Under a robot's wrist is a 5 mm hole through which a technician renews the grease of a gear pair. It needs a lid.
- Datum: the hole's centre, on a milled pad about 29 × 30 mm.
- Four M3 threads at (±7, ±7), 5.2 mm deep.
- An O-ring of 6.5 × 1 mm lies round the hole in a recess 0.8 mm deep and has to be pressed flat to the pad.
- The wrist swings 135° either way inside a fork; lid and screw heads may stand at most 10 mm off the pad.
- Grease on one side, hands and dry chips on the other. The lid is opened many times over the robot's life.
- 800 a year.

A flat plate is enough: the O-ring's recess is in the pad, so the lid needs no groove. I cut it by laser from stainless steel 304, which needs no paint that would wear off round the screws.

It is 23 mm square with 3 mm corners, which keeps it inside the pad. The four holes are 3.4 mm, and the steel between each hole and the edge is 11.5 − 7 − 1.7 = 2.8 mm.

The plate is 2 mm thick. An M3 × 6 screw then has 4 mm of thread and doesn't reach the bottom of its hole. With 3 mm screw heads the lid stands 5 mm off the pad, half of what is allowed. When it is flat on the pad, the O-ring is squeezed by 0.2 mm.

The model, in CadQuery:

```python
"""Grease cover."""

import cadquery as cq

CLEARANCE = {3: 3.4}
SUB_THICK = 2

result = (
    cq.Workplane("XY")
    .rect(23, 23)
    .extrude(SUB_THICK)
    .edges("|Z")
    .fillet(3)
    .faces(">Z")
    .workplane(origin=(0, 0, SUB_THICK))
    .rarray(14, 14, 2, 2)
    .hole(CLEARANCE[3])
)
```
